Each rear castor of a reception robot stands outside the base plate, and needs an upright to bring the body's weight down to it. Two a year.

Take the top of the 3 mm tie plate on the castor as zero. The castor's M8 stem comes up through that plate and stands 14 mm proud. The upright must hold castor and plate together. At 108 mm it meets the web of a rail, a channel open downward and 21 mm wide inside. An M6 screw comes down through the rail's 2 mm web and reaches 14 mm into the upright.

The tie plate keeps the foot from moving sideways. In the worst case, with the robot rocked onto one corner, the upright carries 400 N in compression. The castor's wheel trails its stem by 20 mm, so this load also bends the upright at its foot. It has to be tightened on the stem with ordinary tools in a narrow space.

Strength hardly matters here. On a 14 mm hexagon, 400 N is under 4 MPa of plain compression, even beside the M8 thread. The wheel's 20 mm trail adds up to 8 N m of bending, which is 31 MPa at the corners there if the leg takes all of it. Together that makes about 34 MPa, and 6061-T6 yields at about 240 MPa. The threads and the spanner set the size. Fourteen across flats leaves 3 mm of wall round the M8 thread, and its corners, 16.2 mm apart, turn freely inside the 21 mm channel.

With a hexagon the leg is its own nut. It screws onto the castor's stem and clamps the tie plate without another fastener.

I saw it from 6061-T6 hexagon bar and face it to 108 mm on the lathe. Both ends are tapped 17 mm deep, M8 below and M6 above. The stem and the screw each enter 14 mm, so neither bottoms before its joint is tight.

CAD program (build123d, mm):

```python
"""Castor leg. It is screwed onto a rear castor's stem, and stands under the rail."""

from build123d import *

PLATE_Z = 22
PLATE_T = 5
PLATE_TOP = PLATE_Z + PLATE_T
SHEET = 3
CASTOR_H = 66
PILLAR_AF = 14
PILLAR_H = 150
PILLAR_THREAD = 17
LEG_H = PLATE_TOP + PILLAR_H - CASTOR_H - SHEET
HIGH = (Align.CENTER, Align.CENTER, Align.MAX)
CUT = Mode.SUBTRACT


def drill(places, d, depth=30, above=15):
    """Holes along the places' Z, in the part being built."""
    with Locations(*(place * Pos(0, 0, above) for place in places)):
        Cylinder(d / 2, depth + above, align=HIGH, mode=CUT)


def blind(place, d, depth, core):
    """A tapped hole at its major diameter, with the drill's run-on below it."""
    drill([place], d, depth, 1)
    drill([place], core, depth + 4, 1)


FLIP = Rot(180, 0, 0)
height = LEG_H
lower_thread = (8, 6.75)

with BuildPart() as part:
    with BuildSketch():
        RegularPolygon(PILLAR_AF / 2, 6, major_radius=False)
    extrude(amount=height)
    for end, (d, core) in ((FLIP, lower_thread), (Pos(0, 0, height), (6, 5))):
        blind(end, d, PILLAR_THREAD, core)

result = part.part
```
